- Holds the lower run of a rolling cable chain beside a gantry's base beam, and anchors its fixed end.
- Datum: the beam's side face and underside; lengths from the middle of the fixed cable clamp.
- Beam: a T-slot with M5 nuts runs along its side, 20 mm up. Beam and slot end 575 mm from the clamp, the way the chain runs; an end block without a slot carries the side face on, flush.
- Bed: flat, 6.35 mm below the beam's underside. No access from below once installed.
- Chain: 43 mm wide and 16 mm high, its middle 36 mm out from the beam. It lies down as far as 609 mm from the clamp.
- Clamp: 48 mm wide and 22 mm long, on the chain's middle line, with two M4 screws 12 mm apart along it.
- Chain's end link: two M4 screws 24 mm apart across, 46 mm from the clamp.
- Load: chain and cables, about 1 kg. Hands and cables touch the edges.
- 100 a year, dry hall.

With so little load, stiffness along 625 mm matters more than strength. A channel folded from 1.52 mm 5052 sheet gives it with two bends, and the laser cuts every hole in the flat.

The tall side lies on the beam and rises to 28 mm, enough to surround the slot at 20 mm. Three M5 screws, 240 mm apart, hold it. The chain's edge stays 13 mm from this wall, which leaves room for their heads. The outer rim is only 13 mm high; it keeps the chain from wandering while the cables stay easy to reach.

The floor's underside lies 3 mm below the beam's, so 3.35 mm remains above the bed. Clinch nuts pressed in from below stand out 2 mm and fit there, so clamp and chain are screwed down from above.

The upper corners are rounded to 3 mm and the open edges broken, for hands and cable jackets.

The part in FreeCAD (millimetres):

```python
"""Cable trough.

x = 0 is the beam's middle, 40 mm inside its side face; y = 0 is the trough's end, 15 mm before the clamp's middle; z = 0 is the beam's underside.
"""

import FreeCAD as App
import Part
from FreeCAD import Vector

PROFILE = 80
SIDE_SLOT_Z = (20, 60)
SHEET_T, BEND_R, SHEET_R = 1.52, 1.6, 3
TROUGH_L = 625
TROUGH_W = 65
TROUGH_Z = -3
TROUGH_TOP = 28
TROUGH_RIM = 10
TROUGH_SCREWS, FIXED_CLAMP_Y = (85, 325, 565), 15
CHAIN_X = -76
CHAIN_END_AT = 46
CHAIN_SCREW_X = 12
SCREW_PAIR = 12
CLINCH_HOLE = 5.4
CLEAR = {3: 3.4, 4: 4.5, 5: 5.5, 6: 6.6, 8: 9}
SIDES = (1, -1)


def bridge_screws(y):
    return [(CHAIN_X, y + s * SCREW_PAIR / 2) for s in SIDES]


def chain_screws(y):
    """Those of the end link beyond the cable clamp at y."""
    return [(CHAIN_X + s * CHAIN_SCREW_X, y + CHAIN_END_AT) for s in SIDES]


def edges_at(shape, length, heights):
    """The edges of this length whose middles are at one of the heights."""
    return [e for e in shape.Edges
            if abs(e.Length - length) < 1e-3
            and any(abs(e.CenterOfMass.z - z) < 1e-3 for z in heights)]


wall, rim = -PROFILE / 2, -PROFILE / 2 - TROUGH_W
floor = TROUGH_Z + SHEET_T
points = [
    (wall, TROUGH_TOP), (wall, TROUGH_Z), (rim, TROUGH_Z), (rim, TROUGH_RIM),
    (rim + SHEET_T, TROUGH_RIM), (rim + SHEET_T, floor), (wall - SHEET_T, floor), (wall - SHEET_T, TROUGH_TOP),
]
profile = Part.makePolygon([Vector(x, 0, z) for x, z in points + points[:1]])
trough = Part.Face(profile).extrude(Vector(0, TROUGH_L, 0))

# bends, outside and inside
trough = trough.makeFillet(BEND_R + SHEET_T, edges_at(trough, TROUGH_L, [TROUGH_Z]))
trough = trough.makeFillet(BEND_R, edges_at(trough, TROUGH_L, [floor]))

# corners of the sheet
trough = trough.makeFillet(SHEET_R, edges_at(trough, SHEET_T, [TROUGH_RIM, TROUGH_TOP]))

holes = [Part.makeCylinder(CLEAR[5] / 2, SHEET_T, Vector(wall, y, SIDE_SLOT_Z[0]), Vector(-1, 0, 0))
         for y in TROUGH_SCREWS]
holes += [Part.makeCylinder(CLINCH_HOLE / 2, SHEET_T, Vector(x, y, TROUGH_Z))
          for x, y in bridge_screws(FIXED_CLAMP_Y) + chain_screws(FIXED_CLAMP_Y)]

result = trough.cut(holes)
Part.show(result)
```
